For the on/off key of a child's handheld tutor, 50,000 a year, measure inward from the outside of the case's flank, on the key's axis. The key goes in from inside through a round-ended 7.3×4.4 mm opening whose inner face is 1.8 mm in, and presses a side switch with its plunger tip at 5.4 mm, a 0.2 mm stroke and 2.2 N. The switch's board has its edge at 3.5 mm and its back face 0.7 mm in front of the axis; two rails 9.2 mm apart lie 2.1 mm behind the axis, each with a 0.4 mm nib from 5.9 mm inward. A finger may push with 20 N, which the switch must not take alone, and 3 N must be enough to work it.

A solid key would pass all 20 N to the switch, so this one has a spring built in. Behind a 13.2 × 1.3 mm slit runs a bar 1.1 mm thick, 1.3 mm in its middle. It starts 0.1 mm from the plunger. Once the switch is home, the bar gives another 0.3 mm at an estimated 9 N; then the ears meet the board's edge and take the rest.

The cap is 6.9 × 4 mm, 0.2 mm clear a side and 0.4 mm proud. Ears 9.3 mm long catch 1 mm of wall at each end, so it can't fall out. The bar is only 2.55 mm deep and passes 0.15 mm behind the board. Sloped edges let the board push the key outward as it comes down.

It is injection moulded in ABS, lying on its side, so that the slit draws without a slide.

The model, in build123d:

```python
"""Side key. Origin in the middle of its face, +x into the case."""

from build123d import *

WIDTH = 48
LEAD_IN = 0.3
BOARD_W = 41
FLANGE_W = 0.8
FREE_PLAY = 0.1
SIDE_LENGTH = 6.9
SIDE_PROUD = 0.4
SIDE_EDGE = 0.35
SIDE_WIDTH, EAR_LENGTH, EAR_T = 4, 9.3, 1.1
SHOCK_SLIT, BAR_T, BAR_W, BAR_LEAD = (13.2, 1.3), 1.1, 2.55, (0.6, 0.45)  # the bar behind the slit is a spring of about 30 N/mm
BAR_CROWN = (6, 0.2)  # it is thicker toward its middle, so that it bends evenly: length and rise
SIDE_RESERVE = 0.3  # with the switch home the bar gives this much, at 9 N, until the ears land on the board's edge
SIDE_STROKE = 0.2
SIDE_TRAVEL = FREE_PLAY + SIDE_STROKE
SIDE_FACE = -WIDTH / 2 - SIDE_PROUD
SIDE_SEAT = -BOARD_W / 2 - SIDE_RESERVE - SIDE_TRAVEL - EAR_T
LOOP_DEPTH = EAR_T + SHOCK_SLIT[1] + BAR_T


def section(points):
    """A closed face through (u, v) points; (u, v, radius) is reached by an arc, clockwise if the radius is positive."""
    with BuildSketch() as sketch:
        with BuildLine():
            for a, b in zip(points, points[1:] + points[:1]):
                if len(b) == 3:
                    RadiusArc(a[:2], b[:2], b[2])
                else:
                    Line(a[:2], b)
        make_face()
    return sketch.sketch


def level(z):
    return Plane.XY.offset(z)


seat = SIDE_SEAT - SIDE_FACE
bar_x, half, rise = seat + LOOP_DEPTH - BAR_T, BAR_CROWN[0] / 2, BAR_CROWN[1]
with BuildPart() as key:
    with BuildSketch(Plane.YZ):
        SlotOverall(SIDE_LENGTH, SIDE_WIDTH)
    extrude(amount=seat)
    fillet(key.edges().group_by(Axis.X)[0], SIDE_EDGE)

    # The ears keep it in the wall
    with BuildSketch(Plane.YZ.offset(seat)):
        RectangleRounded(EAR_LENGTH, SIDE_WIDTH, FLANGE_W)
    extrude(amount=EAR_T)

    # A loop round the shock slit reaches in behind the board; its inner bar presses the switch
    with BuildSketch(level(-SIDE_WIDTH / 2)):
        with Locations((seat + LOOP_DEPTH / 2, 0)):
            RectangleRounded(LOOP_DEPTH, SHOCK_SLIT[0] + 2 * BAR_T, BAR_T)
        with Locations((seat + EAR_T + SHOCK_SLIT[1] / 2, 0)):
            SlotOverall(*SHOCK_SLIT, rotation=90, mode=Mode.SUBTRACT)
        add(section([(bar_x, -half), (bar_x, half, (half**2 + rise**2) / (2 * rise))]))
    extrude(amount=BAR_W)

    # Lead-ins: as the board comes down, its edge and the plunger push the key out from its nibs
    for x, z, (run, drop) in ((seat + LOOP_DEPTH, BAR_W - SIDE_WIDTH / 2, BAR_LEAD), (seat + EAR_T, SIDE_WIDTH / 2, (LEAD_IN, LEAD_IN))):
        with BuildSketch(Plane.XZ):
            Polygon((x, z), (x - run, z), (x, z - drop), align=None)
        extrude(amount=SHOCK_SLIT[0], both=True, mode=Mode.SUBTRACT)

result = key.part
```
